Fitters look through a round window in a robot's forearm to check two drive belts and measure their tension. Between checks it must be closed against dust and fingers.

Requirements, from the window's centre and its machined face:
- the window is a 50.12 mm bore, 45 mm deep;
- the face round it is 150 mm in diameter, but the forearm ends at x = -34 and cuts it off straight there;
- two M6 threads, 16 mm deep, lie at x = 18, y = ±44;
- nothing may stick out that could catch a cable passing nearby;
- it comes off with one hand tool, and goes back in the same place;
- no load but knocks; the ride is washed down.

The yearly number is 25.

A round window in a round face suggests a turned part, and at this number a bar, a lathe and a little milling are enough. I choose 6061-T6, painted.

A plug 49.92 mm in diameter and 10 mm long enters the bore with 0.2 mm of play. It finds the place, so the screws only have to clamp. The disc is 148 mm across and covers the machined face to within a millimetre of its round edge. Where the forearm ends, a full disc would stand out 40 mm past it, and a cable could slip behind and be caught. So the disc is cut off straight at x = -33, a millimetre short of the end. Its two corners are rounded at 20 mm, which leaves up to 6 mm of the face bare there.

It is 18 mm thick, with its upper edge rounded at 15 mm all round, the straight side too, so a cable slides over it. The two screw heads sit in counterbores 7 mm deep, below the surface, with 11 mm of metal left under them. Those holes and the straight side, with its corners and rounded edge, are the only work on the mill.

A dry joint, with 0.2 mm of play round the plug, would let the wash water in to the belts. So the plug has a groove halfway along it, 3.4 mm wide and 46 mm in diameter at the bottom, for an O-ring 45 x 2.5. The bore leaves the ring 2.06 mm, which squeezes it by 0.44 mm. The plug stays free of paint. The screws lie outside the ring, so they go in with medium thread locker, which seals their threads. With the screws out, half a turn brings the round rim past the forearm's end, where fingers can pull the lid off.

The part in build123d (millimetres):

```python
"""Belt lid."""

import math
from collections import namedtuple
from build123d import *

TAP_DRILL = {3: 2.5, 4: 3.3, 5: 4.2, 6: 5, 8: 6.8, 10: 8.5, 12: 10.2, 16: 14, 20: 17.5}
CLEARANCE = {3: 3.4, 4: 4.5, 5: 5.5, 6: 6.6, 8: 9, 10: 11, 12: 13.5, 16: 17.5, 20: 22}
WAYS = {"+X": (1, 0, 0), "-X": (-1, 0, 0), "+Y": (0, 1, 0), "-Y": (0, -1, 0), "+Z": (0, 0, 1), "-Z": (0, 0, -1)}
Holes = namedtuple("Holes", "name mouths d depth thread seat ream", defaults=(0, None, False))


def sin(angle):
    return math.sin(math.radians(angle))


def cos(angle):
    return math.cos(math.radians(angle))


def grid(us, vs):
    return [(u, v) for u in us for v in vs]


def spot(side, level, u=0, v=0):
    """The plane at a level that looks toward a side; u and v are the other two coordinates, in their order."""
    origin = {"X": (level, u, v), "Y": (u, level, v), "Z": (u, v, level)}[side[1]]
    return Plane(origin, (0, 1, 0) if side[1] == "X" else (1, 0, 0), WAYS[side])


def on(side, level, points):
    return [spot(side, level, *p) for p in points]


def clear(name, mouths, size, depth, seat=None):
    return Holes(name, mouths, CLEARANCE[size], depth + 1, 0, seat)


FOREARM_DROP = -55
SLIP = 0.04
WINDOW_D, WINDOW_FACE, WINDOW_SEAT, (LOWER_WINDOW, UPPER_WINDOW) = 50, 118, 60, [(-176, FOREARM_DROP + z) for z in (-80, 80)]
LID_R = 74
LID_THICK = 18
LID_SCREWS = grid((18,), (-44, 44))
LID_FLAT, LID_CORNER, LID_EDGE = -33, 20, 15  # where the disc is cut off straight; the radii of its two corners and of its upper edge
GROOVE_R, GROOVE_FROM, GROOVE_TO = 23, -6.7, -3.3  # for an O-ring 45 x 2.5
LID_SECTION = [(0, -10), (WINDOW_D / 2 - SLIP, -10, -1), (WINDOW_D / 2 - SLIP, GROOVE_FROM), (GROOVE_R, GROOVE_FROM), (GROOVE_R, GROOVE_TO), (WINDOW_D / 2 - SLIP, GROOVE_TO),
               (WINDOW_D / 2 - SLIP, 0), (LID_R, 0), (LID_R, LID_THICK), (0, LID_THICK)]
LID_HOLES = clear("to the forearm", on("+Z", LID_THICK - 7, LID_SCREWS), 6, LID_THICK - 7, (11, 7))


def outline(corners):
    """The lines and arcs round a list of corners, each as (start, end, a point between or None)."""
    turns = []
    for k, corner in enumerate(corners):
        here, size = Vector(corner[:2]), corner[2] if len(corner) > 2 else 0
        back, ahead = ((Vector(corners[i % len(corners)][:2]) - here).normalized() for i in (k - 1, k + 1))
        half = back.get_angle(ahead) / 2
        leg = size * cos(half) / sin(half) if size > 0 else -size
        between = here + (back + ahead).normalized() * (size / sin(half) - size) if size > 0 else None
        turns.append((here + back * leg, here + ahead * leg, between))
    sides = [(a[1], b[0], None) for a, b in zip(turns, turns[1:] + turns[:1])]
    return [s for pair in zip(turns, sides) for s in pair if (s[0] - s[1]).length > 1e-6]


def sketch(segments):
    return Face(Wire([Edge.make_three_point_arc(a, between, b) if between else Edge.make_line(a, b) for a, b, between in segments]))


def polygon(corners):
    return sketch(outline(corners))


def turn(corners, at=Plane.XY, mode=Mode.ADD):
    """Revolves a half section of (radius, height) corners about a plane's normal."""
    return revolve(Plane(at.origin, at.x_dir, -at.y_dir) * polygon(corners), Axis(at.origin, at.z_dir), mode=mode)


def hole_shape(holes):
    core = TAP_DRILL[holes.d] / 2 if holes.thread else holes.d / 2
    mouth = [(0, holes.seat[1]), (holes.seat[0] / 2, holes.seat[1]), (holes.seat[0] / 2, 0)] if holes.seat else [(0, 0)]
    thread = [(holes.d / 2, -holes.thread), (core, -holes.thread)] if holes.thread else []
    floor = [(0, -holes.depth)] if holes.d > 25 else [(core / 2, -holes.depth), (0, -holes.depth - 0.3 * core)] if holes.ream else [(0, -holes.depth - 0.6 * core)]
    return Solid.revolve(Plane.XZ * polygon([*mouth, (holes.d / 2, 0), *thread, (core, -holes.depth), *floor]), 360, Axis.Z)


def drill(*patterns):
    add([mouth.location * tool for holes in patterns for tool in [hole_shape(holes)] for mouth in holes.mouths], mode=Mode.SUBTRACT)


with BuildPart() as lid:
    turn(LID_SECTION, Plane((0, 0, 0), WAYS["-X"], WAYS["+Z"]))  # the turn's seam lies on the side that is cut off
    split(bisect_by=spot("+X", LID_FLAT))
    fillet(lid.edges().filter_by(Axis.Z).group_by(Axis.X)[0], LID_CORNER)
    fillet(lid.edges().group_by(Axis.Z)[-1], LID_EDGE)
    drill(LID_HOLES)

result = lid.part
```
